Design the contact by which a robot takes its charge: one for plus and one for minus, 800 a year.

A dock's rounded, sprung contact presses on it from the rear at 5 A and 43.2 V. The robot may arrive 30 mm to either side, and 2.5 mm high or low. The two contacts lie level, one above the other, 24 apart.

Each sits in a plastic block whose pocket will be cut to suit. The pocket's floor is 8 behind the outer face of the robot's rear panel, and the contact should stand about 4 proud of that face. From behind come M4 screws at 34 each side of the middle, reaching 5 into the part, and a cable lug with its own M4 screw at the middle. People brush past the rear, and docking happens several times a day.

It must be face, terminal and fixing in one, so I make it a solid bar. From the pocket's floor to 4 mm proud is 12 mm, which leaves depth for blind holes drilled 9 mm deep. The tap's run-out takes about 2.4 of that, so they are threaded M4 for 6.5, and the screws reach 5. The drill's point goes 1 mm deeper, which leaves 2 mm of metal under the face. Folded sheet would need separate nuts and joints in the current's path.

Sideways error asks for 60 mm of flat; the bar is 85 long. It is 12 high, and its front edge is rounded by 3 mm so that clothing and the dock's contact slide over it. That leaves a flat 6 mm high, enough for 2.5 mm either way. Bars of 12 at a pitch of 24 stay 12 mm apart.

Free-cutting brass C360 conducts well and takes threads cleanly. Nickel plating keeps the face from tarnishing. The ends are full half circles, so the pocket can be milled with a round cutter. Three holes at a pitch of 34 make it the same either way round.

The part in build123d (millimetres):

```python
"""Charging strip. Its back lies on z = 0, the pocket's floor, and its face looks along +z, to the robot's rear."""

from build123d import *

STRIP_L = 85
STRIP_W = 12
STRIP_T = 12
STRIP_EDGE_R = 3
STRIP_SCREW_PITCH = 68
STRIP_THREAD = 9
BASED = (Align.CENTER, Align.CENTER, Align.MIN)

with BuildPart() as strip:
    with BuildSketch():
        SlotOverall(STRIP_L, STRIP_W)
    extrude(amount=STRIP_T)
    fillet(strip.edges().group_by(Axis.Z)[-1], STRIP_EDGE_R)
    with GridLocations(STRIP_SCREW_PITCH / 2, 0, 3, 1):
        Cylinder(2, STRIP_THREAD, align=BASED, mode=Mode.SUBTRACT)  # drilled to this depth, threaded M4 for 6.5

result = strip.part
```
